A servo swings the lower arm of a small robot. This part joins its horn to the arm plate and also ends the arm's backward travel. 300 a year.

Datum: the shoulder axis and the arm plate's outer face, seen from the servo, with y along the arm and x to its right.

- Horn: a disc 20 mm across and 2.5 mm thick, its mating face at 2 mm. It has four M3 threads on a 14 mm circle, two on x and two on y; the arm plate has matching holes. A centre screw's head, 5.7 mm across, stands 1.65 mm out of the horn towards the plate.
- Servo housing: begins at 6.9 mm.
- Arm plate: an 8 mm ball bearing lies flush in it on the axis and must not walk out. Touch it only outside 6.9 mm.
- Stop: a fixed 3 mm post, parallel to the axis, 35.5 mm away. Contact is due when it lies 65.7° clockwise from x, with the arm turning clockwise.

A stalled servo gives 1.27 N m.

Between arm plate and servo there are 6.9 mm. A 5 mm disc leaves 1.9 mm of air, and 5 mm PVC sheet can be routed to the outline without facing.

The horn drops into a pocket of 20.1 mm, 3 mm deep, which centres it and leaves a 2 mm web for the screws to clamp. Two opposite screw holes are 3.05 mm and drive in shear as well; the other two are 3.2 mm, so all four go in. The 7 mm bore lets the centre screw's head through, yet still overlaps the rim of the 8 mm bearing and keeps it in.

The hub has a radius of 19 mm. A finger, 9 mm wide, runs out to 42 mm and meets the post with its flank. Its centreline therefore lies 9.7° short of the post, at 56° clockwise from x. A stall presses there with 36 N. Over 16 mm to the hub that bends the 9 × 5 mm section to under 9 MPa, and 6 mm blends ease the root.

The model, in build123d:

```python
"""Drive disc. Joins the left servo's horn to the lower arm; its finger meets the stop screw."""

import math
from build123d import *

def turned(point, angle):
    return Vector(point).rotate(Axis.Z, angle)


LEAN_BACK = 31  # as far as the controller takes it
STOP_MARGIN = 3  # from the end of a range to its stop
LEAN_STOP = LEAN_BACK + STOP_MARGIN
ARM_PLANE = 4  # the arm's middle, along the shoulder axis from the robot's middle
THIN = 3
LEAD_IN = 0.3
PILOT_PLAY = 0.1
M3_CLOSE = 3.05  # holes that carry a pivot, a dowel or a driving screw
M3_SNUG = 3.2
M3 = 3
SERVO_SPLINE_END = 13
HORN_D = 20
HORN_WEB = 1
HORN_CIRCLE = 7
HORN_FACE, HORN_POCKET_D = SERVO_SPLINE_END + HORN_WEB, HORN_D + PILOT_PLAY
HORN_HOLES = [(HORN_CIRCLE, 0), (0, HORN_CIRCLE), (-HORN_CIRCLE, 0), (0, -HORN_CIRCLE)]
DECK_HALF = 31
STOP_SCREW_AT = Vector(-6, -35)
ARM_GAP = 22
HUB_RADIUS = 19
DISC_THICK, DISC_BORE = 5, 7
FINGER_REACH, FINGER_WIDTH, FINGER_BLEND = 37.5, 9, 6
FINGER_ANGLE = math.degrees(math.atan2(STOP_SCREW_AT.Y, STOP_SCREW_AT.X) + math.asin((FINGER_WIDTH + M3) / 2 / STOP_SCREW_AT.length)) + LEAN_STOP
CHEEK_FACE = DECK_HALF + THIN
HORN_X = CHEEK_FACE - HORN_FACE
LEFT_ARM_X = ARM_PLANE + ARM_GAP / 2
DISC_X = LEFT_ARM_X + THIN
DISC_POCKET = DISC_X + DISC_THICK - HORN_X


def corners(sketch, inside=True):
    """The sharp corners of a sketch's outline: the inside ones, which a cutter leaves round, or the outside ones."""
    face, found = sketch.face(), []
    for vertex in face.outer_wire().vertices():
        at = Vector(vertex)
        ways = [edge % 0 if (edge @ 0 - at).length < 1e-4 else -(edge % 1) for edge in face.edges()
                if not edge.is_closed and min((edge @ end - at).length for end in (0, 1)) < 1e-4]
        if len(ways) == 2 and ways[0].get_angle(ways[1]) < 179:
            if face.is_inside(at + (ways[0] + ways[1]).normalized() * 0.1) != inside:
                found.append(vertex)
    return found


def rims(part, diameter, z):
    """The round edges of that diameter at that height."""
    return [edge for edge in part.edges().filter_by(GeomType.CIRCLE) if abs(edge.radius - diameter / 2) < 1e-3 and abs(edge.arc_center.Z - z) < 1e-3]


def horn_holes():
    """For the four screws of a horn: two opposite ones fit their holes, so that they clock the piece and drive it in shear."""
    for holes, d in ((HORN_HOLES[::2], M3_CLOSE), (HORN_HOLES[1::2], M3_SNUG)):
        with Locations(*holes):
            Hole(d / 2)


with BuildPart() as disc:
    with BuildSketch() as plan:
        Circle(HUB_RADIUS)
        with Locations(turned((FINGER_REACH / 2, 0), FINGER_ANGLE)):
            SlotCenterToCenter(FINGER_REACH, FINGER_WIDTH, rotation=FINGER_ANGLE)
        fillet(corners(plan), FINGER_BLEND)
    extrude(amount=DISC_THICK)
    with Locations((0, 0, DISC_THICK)):
        CounterBoreHole(DISC_BORE / 2, HORN_POCKET_D / 2, DISC_POCKET)  # pocket for the horn
    horn_holes()
    chamfer(rims(disc, HORN_POCKET_D, DISC_THICK), LEAD_IN)

result = disc.part
```
